A roller chain drives a paddy machine's seed meters. Side plates and a floor shut it in; this part closes rear and top.

Datum: the rear sprocket's axis in the chain's plane; x right, y forward, z up.
- The front sprocket lies at y = 260, at the same height. The chain reaches 36 mm from either axis.
- Side plates: inner faces at x = -46 and 36. Floor: 2 mm thick, top at z = -48, joined to this part; it ends at y = 336, and lies loose 1 mm above a beam at y = 141 to 191.
- At y = 336 stands a steel web with M6 threads at x = ±16, z = 127.
- A bearing's end plate, 56 mm across, centred at z = 57, stands back to y = 307 with its screws.
- A cheek plate fills x = -46 to -40, reaching 12 mm behind the web.
- A hand may press with 50 N without touching the chain.
- Must come off for service; 100 a year.

One strip of 2 mm S235, laser-cut and folded four times, makes the whole cover. It is 81 mm wide, which leaves 0.5 mm to each side plate.

From the floor it rises 52 mm behind the rear axis, turns over a slanted corner and runs forward at z = 49, about 13 mm above the chain. From y = 216 it climbs to 103 at the web, because the bearing's end plate stands in the way of a level roof. There it turns up flat against the web, where two 6.6 mm holes take the screws. Once these are out, guard and floor draw off rearward together.

A notch at the upper left corner clears the cheek plate.

Taken as a strip spanning 388 mm, it sags about 5 mm under 50 N at its middle and sees 90 MPa. But only its front end is screwed. Pressed at the rear, the cover leans on its floor, which butts against the web and comes down on the beam: worked as a frame, it sinks about 8 mm of the 13, so it stays off the chain. Each millimetre that the floor ends short of the web adds 2 mm; allow 1 mm at most, and try the first cover with 50 N on its rear edge. It isn't a step.

The model, in build123d:

```python
"""Chain guard, drawn where it stands on the machine: the brief's datum lies at y = -1116, z = 473."""

import math
from build123d import *

SHEET_T = 2
BEAM_TOP = 422
HEADSTOCK_X, HEADSTOCK_WEBS, LUG_T = 40, (-780, -700), 6
GUARD_SCREWS = [(-16, 600), (16, 600)]
METER_Y = -1116
CASE_T = 4
CASE_FLOOR = BEAM_TOP + 1
CASE_ROOF = 522
CASE_INSIDE = {"left": HEADSTOCK_X + LUG_T, "right": HEADSTOCK_X - CASE_T}  # the side plates' inner faces, left and right of x = 0
YZ = Plane.YZ
XZ = Plane.XZ
CUT = Mode.SUBTRACT
FAR = 3000


def path(corners, radii, closed=False):
    """Straights through the corners, joined by arcs of those radii."""
    corners, runs = [Vector(c) for c in corners], []
    for k, (c, r) in enumerate(zip(corners, radii)):
        if r:
            a, b = (corners[k - 1] - c).normalized(), (corners[(k + 1) % len(corners)] - c).normalized()
            half = math.acos(a.dot(b)) / 2
            runs.append([c + a * (r / math.tan(half)), c + (a + b).normalized() * (r / math.sin(half) - r), c + b * (r / math.tan(half))])
        else:
            runs.append([c])
    with BuildLine() as line:
        for run, after in zip(runs, runs[1:] + [runs[0] if closed else None]):
            if len(run) == 3:
                ThreePointArc(*run)
            if after and (after[0] - run[-1]).length > 1e-6:
                Line(run[-1], after[0])
    return line.wire()


def outline(points):
    """A sketch through corners (u, v) or (u, v, radius)."""
    if sum(a[0] * b[1] - a[1] * b[0] for a, b in zip(points, points[1:] + points[:1])) < 0:
        points = points[::-1]
    edge = path([p[:2] for p in points], [p[2] if len(p) > 2 else 0 for p in points], closed=True)
    with BuildSketch() as sketch:
        make_face(edge.edges())
    return sketch.sketch.face()


def pad(plane, shape, start, end, mode=Mode.ADD, draft=0):
    """Extrudes an outline from start to end along the plane's normal; it narrows by the draft."""
    face = plane.offset(start) * (outline(shape) if isinstance(shape, list) else shape)
    if draft and end < start:
        add(extrude(face, start - end, dir=plane.z_dir, taper=draft, mode=Mode.PRIVATE).mirror(plane.offset(start)), mode=mode)
    else:
        extrude(face, end - start, dir=plane.z_dir, taper=draft, mode=mode)


def boss(plane, d, start, end, at=((0, 0),), mode=Mode.ADD):
    with BuildSketch(plane.offset(start)) as circles:
        with Locations(*[tuple(p) for p in at]):
            Circle(d / 2)
    extrude(circles.sketch, end - start, dir=plane.z_dir, mode=mode)


def bore(plane, d, at=((0, 0),), start=-FAR, end=FAR):
    boss(plane, d, start, end, at, CUT)


def folded(face, t, r=None):
    """The section of a folded strip whose metal lies to the left of the line through these corners."""
    r, pts, near, far = r or t, [Vector(p) for p in face], [], []
    for k, p in enumerate(pts):
        a = (p - pts[k - 1] if k else pts[1] - p).normalized()
        b = (pts[k + 1] - p).normalized() if k + 1 < len(pts) else a
        q, turn = p + Vector(-a.Y - b.Y, a.X + b.X) * (t / (1 + a.dot(b))), a.cross(b).Z
        radii = (0, 0) if abs(turn) < 1e-9 else (r + t, r) if turn > 0 else (r, r + t)
        near.append((p.X, p.Y, radii[0]))
        far.append((q.X, q.Y, radii[1]))
    return near + far[::-1]


CHAIN_CASE = [(METER_Y - 52, CASE_FLOOR), (METER_Y - 52, 498), (METER_Y - 28, CASE_ROOF), (-900, CASE_ROOF), (HEADSTOCK_WEBS[0], 576)]
CASE_ROOM = (0.5 - CASE_INSIDE["left"], CASE_INSIDE["right"] - 0.5)

with BuildPart() as guard:
    pad(YZ, folded([(CHAIN_CASE[0][0], CASE_FLOOR + SHEET_T), *CHAIN_CASE[1:], (HEADSTOCK_WEBS[0], 612)], SHEET_T), *CASE_ROOM)
    pad(YZ, [(-797.5, 556), (-806.5, 576), (-790, 630), (-770, 630), (-770, 556)], CASE_ROOM[0], 0.5 - HEADSTOCK_X, CUT)  # clears the left cheek
    bore(XZ, 6.6, GUARD_SCREWS)

result = guard.part
```
